- Covers two batteries on a wheelchair's tray, and keeps them from lifting or shifting on bumps.
- Datum: the tray's top, at the middle of the screw pattern. x runs along the tray, y across.
- Batteries: each 79 x 56 x 100 mm and 1.3 kg, centred at x = -52 and 27. Their tops stand 102 mm above the tray on a soft mat.
- Terminals rise 5 mm more, 28 mm to each side of each battery's middle, at y = 18.
- Four M4 screws into the tray at x = ±83, y = ±43.
- On top, with 12.5 mm holes: a fuse holder at (82, -15), a cable gland at (82, 15) and a gas vent at (-70, 0). The fuse holder reaches 32 mm down.
- Room: x from -102 to 102.5, y within ±52. The axle tube, 25 mm thick, crosses along x at y = -62, its axis 67.5 mm above the tray, so at that height the room ends at y = -49.5.
- 24 V, 10 A inside; splashes outside.
- 600 a year.

Live terminals and a fuse call for an insulating, flame-retardant cover, so it is ABS V0. Moulding forms the box, its flanges and the hold-downs in one piece.

The box is 198 x 72 x 124 mm with 2.5 mm walls. That leaves about 30 mm beside the batteries for the fuse holder, which would otherwise hit them, and for the leads to the gland. Flanges along the front and back take the four screws.

Ribs 1.8 mm thick hang from the roof. They end on the batteries' tops at 102 mm, and their outer parts reach 10 mm further down round the edges. So they press the batteries on the mat and also locate them. Gaps between the ribs clear the terminals. Ribs thinner than the wall keep sink marks on the roof shallow.

The rib at x = -91 joins the end wall all the way down. At the roof it reaches x = -95.5, which is 1.1 mm into the wall, because their drafts part by 0.8 mm over the rib's depth of 29.5 mm. If it reached 0.5 mm less far, the two would part below about 99 mm and leave a slot up to 0.2 mm wide, which is too thin for the mould's steel.

The sides draft 1°, and the roof's corners have radii of 1.3 mm inside and 3.8 outside, which keeps the wall even.

The model, in build123d:

```python
"""Battery hood. Ribs under its roof hold the batteries down on their mat, and in place"""

import math
from build123d import *

X = Vector(1, 0, 0)
Z = Vector(0, 0, 1)
SIDES = {-1: "right", 1: "left"}


def polar(radius, angle):
    return Vector(radius * math.cos(math.radians(angle)), radius * math.sin(math.radians(angle)))


def bearing_of(v):
    return math.degrees(math.atan2(v.Y, v.X))


HOOD_WALL, HOOD_FLANGE, HOOD_SCREW_Y, HOOD_HOLE, DRAFT = 2.5, 48, 43, 4.8, 1
HOOD_CORNER = 1.3  # inside radius under the roof and on the flanges
BATTERY_HOOD = (198, 72, 124)
CONTROL_HOOD = (112, 74, 68)
BATTERY, BATTERY_X, MAT_T = (79, 56, 100), (-52, 27), 3  # 12 V 2.9 Ah blocks
FUSE_AT, GLAND_AT, GAS_VENT_AT, PANEL_HOLE = (82, -15), (82, 15), (-70, 0), 12.5
HOOD_FOOT_D = 8


def outline(circles):
    """The face inside a belt round circles (x, y, radius), anticlockwise. A negative radius is a hollow corner."""
    discs = [(Vector(x, y), r) for x, y, r in circles]
    normals = [bearing_of(b - a) - math.degrees(math.acos((ra - rb) / (b - a).length)) for (a, ra), (b, rb) in zip(discs, discs[1:] + discs[:1])]
    edges = []
    for k, (centre, r) in enumerate(discs):
        arrive, leave, (after, r_after) = normals[k - 1], normals[k], discs[(k + 1) % len(discs)]
        wrap = (leave - arrive) % 360 if r > 0 else -((arrive - leave) % 360)
        if r:
            edges.append(Edge.make_three_point_arc(*(centre + polar(r, arrive + wrap * f) for f in (0, 0.5, 1))))
        edges.append(Edge.make_line(centre + polar(r, leave), after + polar(r_after, leave)))
    return Face(Wire(edges))


def drill(d, centre, along, length=60):
    """Takes a round hole out of the part being built, half its length to each side of centre."""
    with Locations(Plane(Vector(centre), z_dir=along)):
        Cylinder(d / 2, length, mode=Mode.SUBTRACT)


HOOD_SCREWS = {hood: [(s * (hood[0] / 2 - 16), t * HOOD_SCREW_Y) for s in SIDES for t in SIDES] for hood in (BATTERY_HOOD, CONTROL_HOOD)}


def hood_room(size):
    room = Solid.extrude_taper(outline([(s * (size[0] / 2 - 8), t * (size[1] / 2 - 8), 8 - HOOD_WALL) for s, t in ((-1, -1), (1, -1), (1, 1), (-1, 1))]), Z * (size[2] - HOOD_WALL), DRAFT)
    return room.fillet(HOOD_CORNER, room.edges().group_by(Axis.Z)[-1])


def hood(size, holes, feet=0):
    """A drafted box, open below, with a flange along its front and its back. feet: the height of the bosses under its screws."""
    length, width, height = size
    with BuildSketch() as plan:
        RectangleRounded(length, width, 8)
    with BuildSketch() as flange:
        RectangleRounded(length - 18, 2 * HOOD_FLANGE, 5)
    extrude(plan.sketch, height, taper=DRAFT)
    fillet(edges().group_by(Axis.Z)[-1], HOOD_CORNER + HOOD_WALL)
    extrude(flange.sketch, HOOD_WALL, taper=3)
    fillet([e for e in edges().filter_by(Axis.X) if math.isclose(e.center().Z, HOOD_WALL, abs_tol=0.01) and abs(e.center().Y) < width / 2], HOOD_CORNER)
    add(hood_room(size), mode=Mode.SUBTRACT)
    for x, y in HOOD_SCREWS[size]:
        if feet:
            with Locations((x, y)):
                Cone(HOOD_FOOT_D / 2 - 0.1, HOOD_FOOT_D / 2, feet, align=(Align.CENTER, Align.CENTER, Align.MAX))
        drill(HOOD_HOLE, (x, y, 0), Z, 4 * HOOD_WALL)
    for spot, d in holes:
        drill(d, Vector(spot) + Z * height, Z, 4 * HOOD_WALL)


roof, top, (first, last) = BATTERY_HOOD[2] - HOOD_WALL, BATTERY[2] + MAT_T - 1, (BATTERY_X[0] - BATTERY[0] / 2, BATTERY_X[1] + BATTERY[0] / 2)
ribs = [*((x, y, 1.8, length) for x in BATTERY_X for y, length in ((0, 30), (29.5, 7), (-29.5, 7))), (first + 0.5, 0, 9, 1.8), (last, 0, 9, 1.8)]  # the first runs 1.1 into the end wall at the roof, so that their drafts don't part them lower down
with BuildPart() as part:
    hood(BATTERY_HOOD, [(p, PANEL_HOLE) for p in (FUSE_AT, GLAND_AT, GAS_VENT_AT)])
    for x, y, width, length in ribs:
        extrude(Face.make_rect(width, length, Plane((x, y, roof), x_dir=X, z_dir=-Z)), roof - top + 10, taper=0.6)
    extrude(Face.make_rect(last - first + 0.2, BATTERY[1] + 0.2, Plane(((first + last) / 2, 0, top), x_dir=X, z_dir=-Z)), 12, taper=-3, mode=Mode.SUBTRACT)

result = part.part
```
